Pupils' fingers must be kept off an angle sensor on the side of a classroom robot, yet the teacher should get at it without tools; 10 covers a year are needed. The sensor sits on a plate 4 mm thick that lies on the robot's wall, 35 mm wide, with a half-round top about the shaft's axis and a straight foot 24 mm below it. Parts stand up to 6.1 mm above the plate, with thin wires beside them that leave through a notch in the plate's foot into a duct in the wall, both within the plate's outline, and each side edge of the plate has a V groove 12 mm long at mid-thickness, centred 12 mm below the axis.

No tool and no loose screw means a snap fit on the plate's own grooves. The cover is a cap with the plate's outline, 0.2 mm larger all round, with 1.2 mm walls that can spring. On each side a bead 10 mm long reaches 0.4 mm past the plate's edge into its groove. The bead is set 0.2 mm toward the crown, so the click draws the rim against the wall.

At 13.6 mm high it leaves 8.4 mm above the plate, 2.3 mm more than the tallest part, for the wires. A lip at the top of the crown, 12 mm wide and 2.5 mm out, lets a fingertip peel the cover off.

It is printed in PLA on its crown, so the open side faces up and the inside needs no support. The rim's inner edge is chamfered to find the plate.

The part in OpenSCAD (millimetres):

```openscad
// Shroud. Slips over the sensor mount, the plate that carries the sensor. The origin lies on the shaft's axis, y runs upward, and z runs from the crown to the rim.

$fn = 192;

PLAY = 0.3;  // chamfer on the rim's inner edge
MOUNT_W = 35;
MOUNT_DROP = 24;
MOUNT_T = 4;
SHROUD_WALL = 1.2;
SHROUD_H = 13.6;
SHROUD_PLAY = 0.2;
CROWN_CHAMFER = 0.8;
BEAD = 0.6;  // two beads in the shroud click 0.4 deep into the mount
BEAD_L = 10;
LIP_W = 12;  // a fingertip peels the shroud off by this lip
LIP_OUT = 2.5;
LIP_T = 2.4;
LIP_R = 2;

width = MOUNT_W + 2 * SHROUD_PLAY;
drop = MOUNT_DROP + SHROUD_PLAY;
eps = 0.01;

// A half round about the origin on a straight foot.
module arch(width, drop) {
    circle(d = width);
    translate([-width / 2, -drop]) square([width, drop]);
}

module inside() {
    arch(width, drop);
}

module body() {
    hull() {
        linear_extrude(eps)
            offset(r = SHROUD_WALL - CROWN_CHAMFER) inside();
        translate([0, 0, CROWN_CHAMFER])
            linear_extrude(SHROUD_H - CROWN_CHAMFER)
                offset(r = SHROUD_WALL) inside();
    }
}

module lip() {
    translate([0, width / 2 + SHROUD_WALL, 0])
        linear_extrude(LIP_T)
            offset(r = LIP_R)
                square([LIP_W - 2 * LIP_R, 2 * LIP_OUT - 2 * LIP_R], center = true);
}

module cavity() {
    translate([0, 0, SHROUD_WALL])
        linear_extrude(SHROUD_H) inside();
    // chamfer around the rim
    hull() {
        translate([0, 0, SHROUD_H - PLAY])
            linear_extrude(eps) inside();
        translate([0, 0, SHROUD_H])
            linear_extrude(eps) offset(delta = PLAY) inside();
    }
}

module beads() {
    for (side = [-1, 1])
        translate([side * width / 2, -MOUNT_DROP / 2, SHROUD_H - MOUNT_T / 2 - SHROUD_PLAY])
            rotate([90, 0, 0])
                cylinder(r = BEAD, h = BEAD_L, center = true, $fn = 4);
}

union() {
    difference() {
        union() {
            body();
            lip();
        }
        cavity();
    }
    beads();
}
```
